Needed: 1,500 a year of the head that tilts in the robot's wrist and turns the tool. Datum: the wrist centre, x toward the tool, y along the tilt axis.

- It hangs in a fork 108 mm wide; ahead of x = 79 there is room for 124 mm.
- Tilt reducer, right: output face at y = -48, 86 mm across, twelve M6 on 66 mm at 16 kN each, a 5 mm dowel at 33 mm radius.
- Bearing journal, left: pilot 54 mm, end face at y = 49, three M6 on 36 mm, with a 12 mm way for wires at x = 11, z = -7.
- Tool reducer: face x = 100, pilot 90, eight M5 on 100 mm. It runs in oil, which must be changeable.
- Tool motor: 60 mm square, face x = 47, pilot 50, four M4 on 70 mm, reaching back to x = -98. A cap closes it from behind, with M4 screws at ±41 mm both ways.
- Zero marks, left at z = 0: the fork and the tool flange each have a 4 mm notch. The head needs one to match, so that a 4 mm blade sets the zero of the tilt and of the tool's turn.

Tilt torque peaks at 600 N m. Dust and mist all round.

The tilt reducer's twelve screws decide the material. The pocket for the tool motor and its leads leaves them a wall of only 8 mm. At 16 kN an M6 thread that short shears at about 140 MPa, which is close to what cast aluminium stands. Ductile iron has ample margin, so I accept its weight. Friction then holds 12 × 16,000 × 0.12 × 0.033 = 760 N m, above the peak of 600.

The casting is a square block with a round nose. The block is 104 mm wide, 2 mm clear of the fork on each side, and 100 mm high. An 80 mm square pocket takes the motor from behind. The nose grows to 120 mm for the tool reducer's screws. One core forms the inside, and four sides are milled.

Two M8 holes for taper plugs lie opposite each other above and below the tool reducer's oil, so one fills while the other vents or drains.

CAD program (FreeCAD, mm):

```python
"""Tilt housing. Hangs between the cheeks, and carries motor 6 and reducer 6 in line."""

import math
import FreeCAD as App
import Part
from FreeCAD import Vector

# Bolts: (m, length, grip, at); grip: what lies between head and thread
# Seat: (on, d, depth); a machined bore with a lead-in
# Land: (on, w, h, r); a machined face: width, height and corner radius
# Dowel: (d, length, at)
WAYS = {"+X": (1, 0, 0), "-X": (-1, 0, 0), "+Y": (0, 1, 0), "-Y": (0, -1, 0), "+Z": (0, 0, 1), "-Z": (0, 0, -1)}


def facing(way, x=0, y=0, z=0):
    """The plane through a point that looks that way."""
    x_dir = Vector(*WAYS["+Y" if "X" in way else "+X"])
    z_dir = Vector(*WAYS[way])
    return App.Placement(Vector(x, y, z), App.Rotation(x_dir, z_dir.cross(x_dir), z_dir, "ZXY"))


def polar(radius, angle):
    return radius * math.cos(math.radians(angle)), radius * math.sin(math.radians(angle))


def circle_of(count, d, first=None):
    """Places on a bolt circle; they straddle the x axis unless the first angle is given."""
    return tuple(polar(d / 2, (180 / count if first is None else first) + 360 * k / count) for k in range(count))


def both_sides(*places):
    return tuple((x, side * y) for side in (1, -1) for x, y in places[::side])


def round_land(on, d):
    return on, d, d, d / 2


PITCH = {3: 0.5, 4: 0.7, 5: 0.8, 6: 1, 8: 1.25, 10: 1.5, 12: 1.75, 16: 2}
DRAFT = 1.5
LEAD_IN = 0.6
CUT_AWAY = 16
MIDDLE = ((0, 0),)
FOAM_GAP = 1
MARK = (12, 4, 1.5)
MOTOR_60 = {"pilot": 50, "bolts": (4, 12, 7, circle_of(4, 70))}
REDUCERS = {
    5: {"output": 86, "output_bolts": (6, 50, 42, circle_of(12, 66)), "dowel": (5, 10, ((33, 0),))},
    6: {"pilot": 90, "case_bolts": (5, 20, 12, circle_of(8, 100))}}
TAPER_PLUG = (8, 8, 0, MIDDLE)  # DIN906
OUTPUT_5 = facing("-Y", y=-48)
TILT_BLOCK = [(-54, -50, 4), (58, -50, 12), (58, 50, 12), (-54, 50, 4)]
TILT_NOSE = [(0, 50), (48, 50), (51.5, 58), (51.5, 80), (60, 85), (60, 119), (0, 119)]
TILT_REAR, TILT_FRONT = (facing("-X", -48), 120, 108, 10), round_land(facing("+X", 113), 144)
TILT_SIDES = [(facing(way, 10, y), 136, 108, 10) for way, y in (("+Y", 52), ("-Y", -52))]
TRUNNION_SEAT, OUTPUT_SEAT_5 = (facing("+Y", y=52), 54, 3), (facing("-Y", y=-52), REDUCERS[5]["output"], 4)
TILT_MOUTH, TILT_SEAT = (TILT_FRONT[0], 112, 13), (facing("+X", 100), REDUCERS[6]["pilot"], 41)
MOTOR_SEAT_6 = (facing("-X", 47), MOTOR_60["pilot"], 14)
TILT_POCKET, MOTOR_LAND_6 = (80, 80, 14), (MOTOR_SEAT_6[0], 70, 70, 12)
TRUNNION_FLOOR = TRUNNION_SEAT[0] * App.Placement(Vector(0, 0, -TRUNNION_SEAT[2]), App.Rotation())
TRUNNION_BOLTS = (6, 20, 12, circle_of(3, 36, 90))
LEAD_WAY = 12
LEAD_AT = (11, 7)
TILT_PLUGS = [facing(way, 64, 0, z) for way, z in (("+Z", 53.5), ("-Z", -53.5))]  # filler and drain of reducer 6
TILT_MARK = (facing("+Y", 99, 58.5), 40, *MARK[1:])  # for axes 5 and 6
MOTOR_CAP_WALL = 3
MOTOR_CAP_BOLTS = (4, 12, MOTOR_CAP_WALL + FOAM_GAP, both_sides((-41, 41), (41, 41)))


def turned(profile, on=App.Placement()):
    """Revolves corners (radius, height) about the normal of a plane."""
    points = [Vector(radius, 0, height) for radius, height in profile]
    half = Part.Face(Part.makePolygon(points + points[:1]))
    return half.revolve(Vector(0, 0, 0), Vector(0, 0, 1), 360).transformed(on.toMatrix())


def rounded_outline(corners, height=0, inset=0):
    """A right-angled outline of corners (x, y, radius), drawn in by the inset."""
    points = [Vector(x, y, height) for x, y, _ in corners]
    arcs = []
    for k, point in enumerate(points):
        before = (points[k - 1] - point).normalize()
        after = (points[(k + 1) % len(points)] - point).normalize()
        corner = point + (before + after) * inset
        radius = corners[k][2] - inset
        middle = corner + (before + after) * (radius * (1 - math.sqrt(0.5)))
        arcs.append(Part.Arc(corner + before * radius, middle, corner + after * radius))
    edges = []
    for k, arc in enumerate(arcs):
        edges.append(Part.LineSegment(arcs[k - 1].EndPoint, arc.StartPoint).toShape())
        edges.append(arc.toShape())
    return Part.Wire(edges)


def block(size, low, high, on):
    """Extrudes a rectangle (width, height, corner radius) between two heights over a plane."""
    w, h, r = size
    corners = [(-w / 2, -h / 2, r), (w / 2, -h / 2, r), (w / 2, h / 2, r), (-w / 2, h / 2, r)]
    outline = Part.Face(rounded_outline(corners, low))
    return outline.extrude(Vector(0, 0, high - low)).transformed(on.toMatrix())


def drafted(corners, height, on):
    """A cast pad that tapers from its outline at the parting to the height."""
    inset = abs(height) * math.tan(math.radians(DRAFT))
    pad = Part.makeLoft([rounded_outline(corners), rounded_outline(corners, height, inset)], True, True)
    return pad.transformed(on.toMatrix())


def face_off(land):
    on, w, h, r = land
    if r == w / 2:
        return Part.makeCylinder(r, CUT_AWAY).transformed(on.toMatrix())
    return block((w, h, r), 0, CUT_AWAY, on)


def bore(seat):
    on, d, depth = seat
    r = d / 2
    return turned([(0, 1), (r + LEAD_IN, 1), (r + LEAD_IN, 0), (r, -LEAD_IN), (r, -depth), (0, -depth)], on)


def holes(on, places, d, depth):
    return [Part.makeCylinder(d / 2, depth, Vector(x, y, -depth)).transformed(on.toMatrix()) for x, y in places]


def thread_depths(bolts):
    """How deep a blind hole is tapped and drilled."""
    m, length, grip, _ = bolts
    thread = math.ceil(length - grip + 1.5 * PITCH[m])
    return thread, thread + math.ceil(2 * PITCH[m])


def tap(on, bolts, through=0):
    m, places = bolts[0], bolts[3]
    if through:
        return holes(on, places, m, through)
    (thread, drilled), r, core = thread_depths(bolts), m / 2, round(m - PITCH[m], 1) / 2
    profile = [(0, 0), (r, 0), (r, -thread), (core, -thread), (core, -drilled),
               (0, -drilled - core * math.tan(math.radians(20)))]
    return [turned(profile, on * App.Placement(Vector(x, y, 0), App.Rotation())) for x, y in places]


def dowel_depth(dowel):
    return dowel[1] / 2 + 0.5


def ream(on, dowel):
    return holes(on, dowel[2], dowel[0], dowel_depth(dowel))


def tilt_body():
    parting = facing("-Y")
    body = drafted(TILT_BLOCK, 55, parting).fuse(drafted(TILT_BLOCK, -55, parting))
    return body.fuse(turned(TILT_NOSE, facing("+X"))).removeSplitter()


def tilt_room():
    pocket = block(TILT_POCKET, 2, 104, MOTOR_SEAT_6[0])
    inside = turned([(0, 40), (21, 40), (21, 62), (42, 62), (42, 103), (53, 103), (53, 122), (0, 122)], facing("+X"))
    return pocket.fuse(inside)


cuts = [tilt_room()]
for land in (TILT_REAR, TILT_FRONT, MOTOR_LAND_6, *TILT_SIDES, TILT_MARK):
    cuts.append(face_off(land))
for seat in (TILT_MOUTH, TILT_SEAT, MOTOR_SEAT_6, TRUNNION_SEAT, OUTPUT_SEAT_5):
    cuts.append(bore(seat))
cuts += holes(TRUNNION_FLOOR, [LEAD_AT], LEAD_WAY, 12)
cuts += tap(TRUNNION_FLOOR, TRUNNION_BOLTS, through=12)
for face in TILT_PLUGS:
    cuts += tap(face, TAPER_PLUG, through=12)
cuts += tap(TILT_SEAT[0], REDUCERS[6]["case_bolts"])
cuts += tap(MOTOR_SEAT_6[0], MOTOR_60["bolts"])
cuts += tap(TILT_REAR[0], MOTOR_CAP_BOLTS)
cuts += tap(OUTPUT_5, REDUCERS[5]["output_bolts"], through=13)
cuts += ream(OUTPUT_5, REDUCERS[5]["dowel"])

tilt = tilt_body()
for tool in cuts:
    tilt = tilt.cut(tool)

result = tilt.removeSplitter()
Part.show(result)
```
